- Closes the motor in a robot arm's shoulder drive, holds the rear rotor bearing, and carries brake and electronics.
- Origin: the face that the brake stands on, on the motor's axis; depth runs toward the motor.
- Motor housing: end face at depth 7, 128 mm across, bore 115.06 mm, four M3 threads on a 122 mm circle from 45°.
- Bearing 25 x 37 x 7 mm at depth 2 to 9, pushed forward by a wave washer 0.7 mm thick as fitted.
- Brake: three M3 screws on a 71 mm circle from 90°; 3 N m.
- Three M3 standoffs with 5 mm studs on an 86 mm circle from 30°.
- A heat-conducting block on two M4 screws, 48.6 mm from the axis at 6.7° and 319.3°; about 5 W.
- Motor leads in a bush for a 10 mm hole, 55.5 mm from the axis at 343°.
- The 25 mm shaft passes through the middle; the brake disc's 28 mm hub sits on it from depth 0 outward, away from the motor.
- 300 a year.

One disc has to centre a bearing, take a brake's torque and spread heat. Aluminium 6061 does all three, and turning puts the bearing seat and the spigot on one axis.

The plate is 128 mm across, like the housing. A 115 mm spigot, 2 mm long, centres it in the housing's bore. The bearing pocket is 37.03 mm wide, so the outer ring can slide until the wave washer has preloaded it and it is bonded. It is 7.7 mm deep: 7 for the bearing and 0.7 for the washer. A 1.3 mm lip with a 32 mm hole backs the washer and clears the shaft.

All threads go right through the 9 mm of metal, which suits the 5 mm studs. The brake loads each of its screws with 3 / (3 x 0.0355) = 28 N. The heat block stands on the plate's flat face. The plate is anodised after drilling and tapping.

CAD program (CadQuery, mm):

```python
"""Heavy rear plate. The face that the brake stands on lies at z = 115.5; depth runs from there toward lower z."""

import cadquery as cq

LEAD_IN = 0.5
CLEAR = {2: 2.4, 2.5: 2.9, 3: 3.4, 4: 4.5, 5: 5.5, 6: 6.6, 8: 9}

WAVE_WASHER = 0.7
SEAL_WEB = 1
POST_ANGLE = 30
BRAKE_ANGLE = 90
MOTOR_LEAD = 343
BRIDGE_SCREW = (44.5, 19.5)

# The arm's core
ball_d, ball_w = 37, 7
seal_w = 4
post_pcd = 86
lead_hole = 10

# The heavy drive; z runs from the shell's mouth toward its cap
screw = 4
tail_d = 128
cup_l = 50
coil_room, stator_d = 103, 115
stack, winding = 20, 7
rear_pcd = 122
brake_d = 78

z_roller = screw + 1
z_cup = z_roller + 2
z_gear = z_cup + cup_l
z_seal = z_gear + 1.5
z_ball = z_seal + seal_w + SEAL_WEB
z_wall = z_ball + ball_w
z_stack = z_wall + 1 + winding
z_rear_ball = z_stack + stack + winding + 1
z_rear = z_rear_ball + 2
z_plate = z_rear + ball_w
lead_r = (coil_room + stator_d) / 4
brake_pcd = brake_d - 7

floor, seat = z_rear_ball + ball_w + WAVE_WASHER, ball_d + 0.03  # the bearing slides until it is preloaded and bonded


def disc(d, z, top):
    return cq.Workplane("XY", origin=(0, 0, z)).circle(d / 2).extrude(top - z)


plate = (
    disc(tail_d, z_rear, z_plate)
    .faces(">Z").edges().chamfer(0.3)
    .union(disc(stator_d, z_rear_ball, z_rear))
    .cut(disc(seat, z_rear_ball, floor))
    .cut(disc(ball_d - 5, z_rear_ball, z_plate))
    .faces("<Z").edges().chamfer(LEAD_IN)
)

result = (
    plate.faces(">Z").workplane(origin=(0, 0, 0))
    # screws
    .polarArray(rear_pcd / 2, 45, 360, 4).hole(CLEAR[3])
    # brake and standoff threads
    .polarArray(brake_pcd / 2, BRAKE_ANGLE, 360, 3).hole(3)
    .polarArray(post_pcd / 2, POST_ANGLE, 360, 3).hole(3)
    # motor leads
    .transformed(rotate=(0, 0, MOTOR_LEAD))
    .pushPoints([(lead_r + 1, 0)]).hole(lead_hole)
    # heat bridge screws
    .pushPoints([(BRIDGE_SCREW[0], side * BRIDGE_SCREW[1]) for side in (-1, 1)]).hole(4)
)
```
